A flooded motor in an underwater drone needs a fixed core that carries stator and bearings and stands on a plastic hub, 21 mm across. The face under the upper bush is z = 0, z down. Two flanged bushes, 4.5 mm outside with 7.5 mm flanges, carry a 3 mm shaft; the lower flange seats at z = 17.5. The stator has a 6 mm bore and is glued on from z = 0.5 to 8.5; its windings leave 7.6 mm free in the middle, and its wire joint reaches z = 13.1. A rotor of 18.5 mm turns down to z = 8.75. The hub's seat is at z = 16.5, with an 8 mm hole and three M2 screws from below on a 14.5 mm circle. Thrust is 3.5 N and torque 0.03 N m. Two per drone make 6,000 a year.

Both bushes must line up, or the shaft binds. They share one 4.5 mm bore, reamed right through in a single pass, which is why the part is one piece from top to bottom.

The upper 8.5 mm is a tube of 5.96 mm that slips into the stator with room for glue. At 0.03 N m the glue sees under 0.1 MPa. A step to 7.5 mm stops the stator at the right height and still clears the windings.

At the foot a flange 19 mm across and 3 mm thick stands on the hub from z = 13.5 to 16.5. It leaves 0.4 mm under the joint, and has three M2 holes. A pilot of 7.8 mm, 1 mm high, centres it in the 8 mm hole, so the rotor runs true in its tunnel, and its end carries the lower bush's flange.

I turn it from 6061 bar and drill the screw holes in a jig. Anodising keeps the water off the metal.

CAD program (CadQuery, mm):

```python
"""Lift base."""

import math
import cadquery as cq

RUN = 0.04
LIFT = dict(bush=(4.5, 7.5, 0.75, 5), tube=6, stator=(14, 8))
STATOR_Z = 0.5
LEAD_IN = 0.2
LIFT_Z = -1.5
LIFT_SEAT_Z = -18
BASE_D = 19
BASE_PILOT = 8
BASE_PCD = 14.5
BASE_SCREWS = (90, 210, 330)


def polar(d, angle):
    return d / 2 * math.cos(math.radians(angle)), d / 2 * math.sin(math.radians(angle))


BASE_Z = LIFT_Z - LIFT_SEAT_Z  # the lift base's underside
BASE_T, PILOT_H = 3, 1


def stator_end(motor):
    return STATOR_Z + motor["stator"][1]


bore, tube, step, pilot = LIFT["bush"][0], LIFT["tube"] - RUN, stator_end(LIFT), BASE_PILOT - 0.2
top = BASE_Z + PILOT_H

part = (
    cq.Workplane("XZ")
    .polyline([
        (bore / 2, LEAD_IN),
        (bore / 2 + LEAD_IN, 0),
        (tube / 2 - 0.2, 0),
        (tube / 2, 0.2),
        (tube / 2, step),
        (7.5 / 2, step),
        (7.5 / 2, BASE_Z - BASE_T),
        (BASE_D / 2 - 0.3, BASE_Z - BASE_T),
        (BASE_D / 2, BASE_Z - BASE_T + 0.3),
        (BASE_D / 2, BASE_Z - 0.3),
        (BASE_D / 2 - 0.3, BASE_Z),
        (pilot / 2, BASE_Z),
        (pilot / 2, top - 0.3),
        (pilot / 2 - 0.3, top),
        (bore / 2 + LEAD_IN, top),
        (bore / 2, top - LEAD_IN),
    ])
    .close()
    .revolve(360, (0, 0, 0), (0, 1, 0))
)

screws = (
    cq.Workplane("XY", origin=(0, 0, BASE_Z - BASE_T))
    .pushPoints([polar(BASE_PCD, -a) for a in BASE_SCREWS])
    .circle(1)
    .extrude(BASE_T)
)

result = part.cut(screws)
```
